- Finger lever that switches a rail breaker, with 20 N at most.
- Datum: shaft axis. Angles run anticlockwise from the supply end, seen from the front; depth runs back from the front cheek's inner face.
- Swing: grip at 128° off, 52° on.
- Shaft: 2 mm steel, knurled, turns with the toggle.
- Cheeks: 9.8 mm apart, tops 8.7 mm from the axis. A partition lies at depth 11.9 to 13.4.
- Seal wire: through a 1.5 mm hole in both cheeks, centred 6.9 mm straight above the axis.
- Case roof: top 4.6 mm above the axis, with a 15.1 mm round opening for the drum between the cheeks.
- Link: 1.2 mm wire, centred at depth 0.7, its leg reaching 4.7. It pivots 5.8 mm from the axis, at 50° when off, with up to 25 N.
- Partition slot: 2.8 mm wide on radius 5.2; its end, centred at 171°, must stop the throw.
- Return spring: coil 4.4 mm inside, 2.2 mm long, against the partition. Its leg pushes toward off at radius 5.2, 245° when off.
- Grip room: depth -3.6 to 14.4.
- -25 to +40 °C; 300,000 a year.

The link can load the toggle with 25 x 5.8 = 145 N·mm. A finger 12 mm from the axis then needs 145 / 12 = 12 N before friction, so the grip runs from about 9 to 14 mm.

Drum, arm and grip are one moulding in flame-retardant PA6, which also insulates the finger from the mechanism. The drum is 9.4 mm wide between the cheeks. Solid, it would sink as it cools, so pockets from both faces leave a 1.8 mm web and a rim as thin as 1.5 mm. The grip is 15 mm wide and passes over the cheeks, with seven low ribs on each flank.

A plain drum would cover the cheeks' seal hole but for its top 6.9 + 0.75 - 7.3 = 0.35 mm, and a 1 mm seal wire wouldn't pass. So the drum's rim has two grooves from face to face, 1.2 mm wide and 0.8 mm deep, at 90° and 166° when off: the first for sealing it off, the second for sealing it on. At the cheeks they open 0.35 + 0.8 = 1.15 mm of the hole's height. Pads in the pockets keep the rim 1.5 mm thick behind the grooves, where it would otherwise thin to 0.7 mm.

A 1.98 mm bore grips the shaft's knurl. The link's leg sits 2.3 mm deep in a 1.35 mm hole, and a recess in the front face clears its back.

On the rear face a 4 mm boss carries the return spring. An arched stop, 2.4 mm wide over 45 degrees, enters the partition's slot. A 20 N push loads it with 20 x 12 / 5.2 = 46 N, along its length.

CAD program (CadQuery, mm):

```python
"""Toggle, as it stands when off. Drum, arm and ribbed grip are one moulding.

The shaft's axis is the y axis. y runs back, and the front cheek's inner face, depth 0, lies at y = -14.4.
"""

from math import atan2, copysign, cos, degrees, dist, hypot, radians, sin, tan
import cadquery as cq

DRAFT, LOW_WALL = 0.5, 3  # walls up to LOW_WALL high take no draft
PHASE_FLOOR, NEUTRAL_FLOOR = -2.5, -1  # faces of the partition
DRUM_R = 7.3
DRUM_Y = (-14.2, -4.8)
OFF, THROW, LEVER_T, LEVER_R = 128, 76, 2.4, 11.4
GRIP_W, GRIP_SLOT, GRIP_BASE, GRIP_TIP, GRIP_RIBS, GRIP_RIB_H, GRIP_RIB_R = 15, 2.2, (8.9, 2.9), (13.7, 1), 7, 0.3, 0.2
GRIP_BAND, GRIP_DIMPLE, DRUM_LINE = 0.8, (12.7, 1.2), 55
PRESS_D = 1.98
PEG, PEG_D, PEG_ANGLE, PEG_SPAN = 5.2, 2.4, 245, 45  # arched stop on the drum's back
MID = -9.5  # middle plane of drum and grip
CRANK = 5.8
CRANK_ON = -26
LINK_D = 1.2
LINK_Y = -13.7
ROD_R = 1.4
SEAL_GROOVE, SEAL_PAD = (6.5, 8.3, 1.2), (5, 6.5, 3.6)  # from radius, to radius, width


def polar(r, angle, about=(0, 0)):
    return about[0] + r * cos(radians(angle)), about[1] + r * sin(radians(angle))


def bearing(p, about=(0, 0)):
    return degrees(atan2(p[1] - about[1], p[0] - about[0]))


def turned(p, angle, about=(0, 0)):
    return polar(hypot(*p), bearing(p) + angle, about)


def layer(root, tip, shape, *size, draft=None):
    """Extrudes a shape of the side view from y = root to y = tip, drafted toward the tip."""
    if draft is None:
        draft = DRAFT if abs(tip - root) > LOW_WALL + 0.01 else 0
    base = shape(cq.Workplane("XZ", origin=(0, root, 0)), 0, *size)
    if not draft:
        return base.extrude(root - tip)
    inset = abs(tip - root) * tan(radians(draft))
    end = shape(cq.Workplane("XZ", origin=(0, tip, 0)), inset, *size)
    return cq.Workplane(obj=cq.Solid.makeLoft([base.val(), end.val()], True))


def disc(view, inset, d, centre=(0, 0)):
    return view.moveTo(*centre).circle(d / 2 - inset)


def outline(view, inset, *corners):
    """A polygon; a third number rounds that corner."""
    points = [cq.Vector(c[0], c[1], 0) for c in corners]
    following = points[1:] + points[:1]
    way = copysign(1, sum(a.cross(b).z for a, b in zip(points, following)))
    for k, corner in enumerate(corners):
        u = (points[k] - points[k - 1]).normalized()
        v = (following[k] - points[k]).normalized()
        bend = way * u.cross(v).z  # negative at an inside corner
        p = points[k] + (v - u) * (inset / bend)
        if len(corner) > 2:
            reach = (corner[2] - copysign(inset, bend)) * tan(u.getAngle(v) / 2)
            start, end = p - u * reach, p + v * reach
            view = view.lineTo(start.x, start.y).tangentArcPoint((end.x, end.y), relative=False)
        else:
            view = view.lineTo(p.x, p.y) if k else view.moveTo(p.x, p.y)
    return view.close()


def arc_slot(view, inset, r, start, end, width):
    w, middle = width / 2 - inset, (start + end) / 2
    return (
        view.moveTo(*polar(r + w, start))
        .threePointArc(polar(r + w, middle), polar(r + w, end))
        .threePointArc(polar(w, end + 90, polar(r, end)), polar(r - w, end))
        .threePointArc(polar(r - w, middle), polar(r - w, start))
        .threePointArc(polar(w, start - 90, polar(r, start)), polar(r + w, start))
        .close()
    )


front, back = DRUM_Y
crank = polar(CRANK, CRANK_ON + THROW)
flank, steps = bearing(GRIP_TIP, GRIP_BASE), 2 * GRIP_RIBS
ribs = [(*turned((k * dist(GRIP_BASE, GRIP_TIP) / steps, k % 2 * GRIP_RIB_H), flank, GRIP_BASE), GRIP_RIB_R) for k in range(1, steps + 1)]
grip = [(LEVER_R, GRIP_SLOT / 2), (GRIP_BASE[0], GRIP_SLOT / 2), GRIP_BASE, *ribs, (GRIP_TIP[0] + 0.6, 0.8, 0.3)]
grip += [(r, -w, *round_) for r, w, *round_ in reversed(grip)]
grip = [(*turned(p[:2], OFF), *p[2:]) for p in grip]

toggle = layer(MID, MID - GRIP_W / 2, outline, *grip).union(layer(MID, MID + GRIP_W / 2, outline, *grip))

# plain band across the ribs
flanks = [turned((along, GRIP_RIB_H - 0.05), flank, GRIP_BASE) for along in (0.2, dist(GRIP_BASE, GRIP_TIP) - 0.2)]
band = [turned(p, OFF) for p in flanks + [(r, -w) for r, w in reversed(flanks)]]
toggle = toggle.union(layer(MID - GRIP_BAND / 2, MID + GRIP_BAND / 2, outline, *band))

for side in (-1, 1):
    toggle = toggle.cut(
        layer(MID + side * GRIP_W / 2, MID + side * (GRIP_W / 2 - 0.2), disc, GRIP_DIMPLE[1], polar(GRIP_DIMPLE[0], OFF))
    )

lever = [turned(p, OFF) for p in ((6, -2), (8.6, -LEVER_T / 2), (LEVER_R + 0.3, -LEVER_T / 2), (LEVER_R + 0.3, LEVER_T / 2),
                                  (8.6, LEVER_T / 2), (6, 2))]
for y in DRUM_Y:
    toggle = (
        toggle.union(layer(MID, y, disc, 2 * DRUM_R))
        .union(layer(MID, y, disc, 0.4, polar(DRUM_R - 0.1, DRUM_LINE)))  # line across the drum
        .union(layer(MID, y, outline, *lever))
    )
    # cored from both sides
    floor = MID + (0.9 if y == back else -0.9)
    for start, end in ((105, PEG_ANGLE - 42), (PEG_ANGLE + PEG_SPAN + 42, 365)) if y == back else ((105, 365),):
        toggle = toggle.cut(layer(y, floor, arc_slot, 4.1, start, end, 3.4))
    if y == back:
        toggle = toggle.cut(layer(y, floor, arc_slot, 3.2, PEG_ANGLE - 42, PEG_ANGLE + PEG_SPAN + 42, 1.2))

# grooves that let the seal wire past the rim, off and on, and pads that keep the rim thick behind them
for angle in (90, 90 + THROW):
    groove, pad = (
        [turned(p, angle) for p in ((r0, -w / 2), (r1, -w / 2), (r1, w / 2), (r0, w / 2))] for r0, r1, w in (SEAL_GROOVE, SEAL_PAD)
    )
    for y in DRUM_Y:
        toggle = toggle.union(layer(MID, y, outline, *pad)).cut(layer(y, MID, outline, *groove))

# room for the link
room = [polar(4, 68), polar(9, 64), polar(11, 30), polar(9, -3), polar(4, -3), polar(3.6, 30)]
toggle = toggle.cut(layer(front, LINK_Y + LINK_D / 2 + 0.2, outline, *room))

toggle = (
    toggle.union(layer(back, PHASE_FLOOR - 0.1, disc, 4))
    .union(layer(back, NEUTRAL_FLOOR - 0.2, arc_slot, PEG, PEG_ANGLE, PEG_ANGLE + PEG_SPAN, PEG_D, draft=0))
    .cut(layer(front, 0, disc, PRESS_D, draft=0))
    .cut(layer(front, MID + 0.5, disc, LINK_D + 0.15, crank, draft=0))
    .cut(layer(front, LINK_Y + ROD_R + 0.3, disc, 2.1, crank))  # relief for the link's bend
)

result = toggle
```
